- Job: holds a guard plate clear of a moving rubber track, and clamps the washer that keeps a suspension part on its post.
- Datum: the washer's outer face. The washer is 30 mm across with a 10.5 mm hole.
- Below it, the post has an M10 thread, 22 mm deep, whose mouth lies up to 3 mm under the datum.
- The plate's inner face lies 62 mm above the datum. The plate is 4 mm thick with a 10 mm hole, and an M8 x 16 button screw comes from outside.
- At some places the foot stands in a round recess, 32 mm wide and 12 mm deep.
- Load: the plate weighs 2 kg and rests on four supports. Jolts of 10 g put 50 N sideways on each, 64 mm up.
- Mud, water and road salt.
- 480 a year.

One piece does both jobs: an M10 stud below, a column, and an M8 thread on top. I turn it from 18 mm hexagon bar, so the bar itself gives the spanner its flats. Across the corners that is 20.8 mm, which clears the 32 mm recess and sits fully on the washer.

The column is 62 mm long and the stud 16 mm. The stud's first 3 mm are relieved to 7.8 mm, so the thread starts at the post's mouth and the hexagon pulls down flat on the washer. That leaves 13 mm of thread in the post.

The relief is the weakest section. Its lower end lies 3 mm under the washer's face, so 50 N × 67 mm = 3.35 N m there gives 72 MPa, even if the stud carries it alone. The M8 thread is 17 mm deep; the screw uses 12.

Stainless 303 machines well and needs no coating that a spanner would chip, though road salt may pit its surface.

The model, in FreeCAD:

```python
"""Plate standoff."""

import math

import FreeCAD as App
import Part
from FreeCAD import Vector

PITCH = {3: 0.5, 4: 0.7, 5: 0.8, 6: 1.0, 8: 1.25, 10: 1.5, 12: 1.75, 16: 2.0}  # ISO metric coarse
CORE = {3: 2.5, 4: 3.3, 5: 4.2, 6: 5, 8: 6.8, 10: 8.5, 12: 10.2, 16: 14}
STANDOFF_L = 62
STANDOFF_HEX = 18
STANDOFF_STUD = 16
DOWN = Vector(0, 0, -1)


def bore(shape, places, d, depth):
    return shape.cut([Part.makeCylinder(d / 2, depth, p, DOWN) for p in places])


def tapped(shape, places, d, depth):
    """Blind threads; the core hole runs three pitches deeper."""
    shape = bore(shape, places, d, depth)
    return bore(shape, places, CORE[d], depth + 3 * PITCH[d])


corner = STANDOFF_HEX / 2 / math.cos(math.radians(30))
points = [Vector(corner * math.cos(math.radians(a)), corner * math.sin(math.radians(a)), 0)
          for a in range(0, 360, 60)]
hexagon = Part.Face(Part.makePolygon(points + points[:1]))
standoff = hexagon.extrude(Vector(0, 0, STANDOFF_L))

# Stud with a 1 mm chamfer at its end and an undercut below the hexagon
section = [
    Vector(0, 0, -STANDOFF_STUD),
    Vector(4, 0, -STANDOFF_STUD),
    Vector(5, 0, -STANDOFF_STUD + 1),
    Vector(5, 0, -3),
    Vector(3.9, 0, -3),
    Vector(3.9, 0, 0),
    Vector(0, 0, 0),
]
stud = Part.Face(Part.makePolygon(section + section[:1])).revolve(Vector(0, 0, 0), Vector(0, 0, 1), 360)
standoff = standoff.fuse(stud).removeSplitter()

standoff = tapped(standoff, [Vector(0, 0, STANDOFF_L)], 8, 17)

result = standoff
Part.show(result)
```
